A bale wagon's loading door is a row of upright planks under an arched rim. This is the third from the latch side. Datum: its foot, at the edge toward the latch.

- Neighbours: planks 25 mm thick on both sides, 200 mm apart. The one toward the latch offers a tongue 9 mm thick and 6 mm high; the other has a groove 9.4 mm wide and 7 mm deep.
- Foot: stands in a channel 25.4 mm wide inside.
- Top: fits inside the same channel, bent to the arch. Its inner face is 725.6 mm above the datum at the latch edge and 844.7 mm at the other.
- The whole door is joined into one frame.
- Load: a leaning bale, 2 kN at mid-height.
- Light enough for a door opened by hand; forage acids.
- 150 a year.

A hollow plank gives a smooth, light wall, and one extruded section can serve every plank of this width. It is 6063-T6, which welds well to the channels and needs no paint.

The section is 200 x 25 mm with 2.8 mm walls and three cells; the inner webs keep the skins from denting between the edges. A tongue on one edge and a groove on the other lock it to its neighbours with 0.4 mm of play.

As a beam 844 mm long under 2 kN in the middle it sees 422 N m. Its modulus is about 12 cm³, so the stress is 35 MPa and the walls could hardly be called loaded.

The saw cuts the foot square and the top to a straight mitre of about 31°, from 724.8 to 843.9 mm long. The channel's legs hide the small gap under the arch.

CAD program (FreeCAD, mm):

```python
"""Door plank C."""

import math
import FreeCAD as App
import Part
from FreeCAD import Vector

PLANK_T, PLANK_WALL, WIDE, NARROW = 25, 2.8, 200, 100
TONGUE_T, TONGUE_H, PLANK_PLAY = 9, 6, 0.4
DOOR_Y, DOOR_Z = 90, 393
DOOR_PLANKS = (NARROW, *[WIDE] * 6, NARROW)
DOOR_EDGES = [DOOR_Y + sum(DOOR_PLANKS[:k]) for k in range(len(DOOR_PLANKS) + 1)]
DOOR_R, DOOR_CENTRE = 2625, (1830, -1070)
RIM_T = 2.8


def rounded_box(x0, x1, thick, height, radius):
    """An upright box from x0 to x1, centred on y = 0, with its upright edges round."""
    box = Part.makeBox(x1 - x0, thick, height, Vector(x0, -thick / 2, 0))
    return box.makeFillet(radius, [e for e in box.Edges if e.BoundBox.ZLength > height / 2])


def door_z(y, r):
    return DOOR_CENTRE[1] + math.sqrt(r**2 - (y - DOOR_CENTRE[0]) ** 2)


def plank_extrusion(wide, height):
    """Hollow side-board extrusion: a groove at x = 0, a tongue beyond x = wide."""
    cells = round(wide / 66)
    groove = TONGUE_T + PLANK_PLAY
    first, last = TONGUE_H + 1 + PLANK_WALL, wide - PLANK_WALL
    cell = (last - first + PLANK_WALL) / cells
    board = rounded_box(0, wide, PLANK_T, height, 1.5)
    # the tongue's inner end is buried in the wall
    tongue = rounded_box(wide - 2, wide + TONGUE_H, TONGUE_T, height, 1)
    board = board.fuse(tongue).removeSplitter()
    cuts = [Part.makeBox(TONGUE_H + 1, groove, height, Vector(0, -groove / 2, 0))]
    for k in range(cells):
        x = first + k * cell
        cuts.append(rounded_box(x, x + cell - PLANK_WALL, PLANK_T - 2 * PLANK_WALL, height, 1.5))
    return board.cut(cuts)


def under_rim(y0, y1):
    """Length at its rear edge and slope of the mitre of what stands in the sill from y0 to y1."""
    z0, z1 = (door_z(y, DOOR_R - RIM_T - 0.7) for y in (y0, y1))
    return z0 - DOOR_Z - RIM_T, (z1 - z0) / (y1 - y0)


k = 2

long, slope = under_rim(DOOR_EDGES[k], DOOR_EDGES[k + 1])
plank = plank_extrusion(DOOR_PLANKS[k], long + 2 * WIDE)

# everything above the mitre
x0, x1, top = -10, DOOR_PLANKS[k] + TONGUE_H + 10, long + 3 * WIDE
above = Part.Face(Part.makePolygon([
    Vector(x0, -PLANK_T, long + slope * x0),
    Vector(x1, -PLANK_T, long + slope * x1),
    Vector(x1, -PLANK_T, top),
    Vector(x0, -PLANK_T, top),
    Vector(x0, -PLANK_T, long + slope * x0),
])).extrude(Vector(0, 2 * PLANK_T, 0))

result = plank.cut(above).removeSplitter()
Part.show(result)
```
